A small ion pump stands on this part, which also joins its two magnet poles and carries the vacuum vessel. We build 400 pumps a year, with one in each.

Measure from the middle. Each pole is a 222 × 10 mm steel plate on edge, with five M4 threads along the middle of its foot, 48 mm apart. The poles' inner faces stay 111 mm apart. The magnets pull them together with about 0.126² × 0.0208 / (2 × 4π × 10⁻⁷) = 130 N, centred 60.5 mm above the feet. The flux to return is 0.126 T × 208 × 100 mm = 2.6 mWb.

The vessel has two bosses, tapped M6 and 7 mm deep, 85 mm either side. Its cells are centred 59 mm above the boss faces, level with the magnets. Let it shift 0.5 mm to centre itself. When the pump hangs, 13 kg of yoke and covers hangs from the bosses.

The covers are 132 mm wide inside. At one end the cable port begins 116 mm out.

The flux has to return through iron, so this is mild steel S235, laser cut, milled and painted. At 224 × 12 mm the section carries 0.126 × 208 × 100 / (224 × 12) = 0.98 T, and about 1.07 T in line with the two M6 screw holes, which mild steel takes easily.

Two milled rebates, 10 mm wide, seat the poles. Their shoulders are 111 mm apart, so they set the magnet gap and stop the feet from sliding inward. They are 60.5 − 59 = 1.5 mm deep, which brings magnets and cells level.

The pull also tips each pole about the inner edge of its foot, 5 mm from the screws. That is 130 × 60.5 / 5 = 1,570 N, or about 315 N on each of five M4 screws.

Two 7 mm holes give the M6 screws 0.5 mm of play all round, so the vessel can centre itself. Counterbores 6.3 and 4.5 mm deep sink the 6 and 4 mm screw heads, and the pump stands flat. The 131 mm width leaves 0.5 mm a side inside the covers.

CAD program (build123d, mm):

```python
"""Base plate. The poles stand in milled rebates, whose shoulders set the magnets' gap and take their pull."""

from build123d import *

WIDTH = 135
COVER_T = 1.5
COVER_PLAY = 0.5  # a side over the yoke, until the screws draw the springy skirts in
YOKE_L, BASE_T, POLE_T, REBATE = 224, 12, 10, 1.5
POLE_SCREW_HOLE = 4.5
POLE_SCREWS = 5
POLE_SCREW_PITCH = 48
POLE_SINK_D = 7.5
POLE_SINK_DEPTH = 4.5
BOSS_X = 85
BOSS_SCREW_HOLE = 7
COUNTERBORE_D, COUNTERBORE_DEPTH = 12, 6.3
YOKE_W = WIDTH - 2 * (COVER_T + COVER_PLAY)
POLE_Z = BASE_T - REBATE
ON_FACE = (Align.CENTER, Align.CENTER, Align.MIN)


def pole_screws(rows=2):
    return GridLocations(POLE_SCREW_PITCH, YOKE_W - POLE_T, POLE_SCREWS, rows)


with BuildPart() as base:
    Box(YOKE_L, YOKE_W, BASE_T, align=ON_FACE)
    with Locations((0, 0, POLE_Z)), GridLocations(0, YOKE_W - POLE_T, 1, 2):
        Box(YOKE_L, POLE_T, REBATE, align=ON_FACE, mode=Mode.SUBTRACT)
    with Locations(Rot(180, 0, 0)):
        with GridLocations(2 * BOSS_X, 0, 2, 1):
            CounterBoreHole(BOSS_SCREW_HOLE / 2, COUNTERBORE_D / 2, COUNTERBORE_DEPTH)
        with pole_screws():
            CounterBoreHole(POLE_SCREW_HOLE / 2, POLE_SINK_D / 2, POLE_SINK_DEPTH)

result = base.part
```
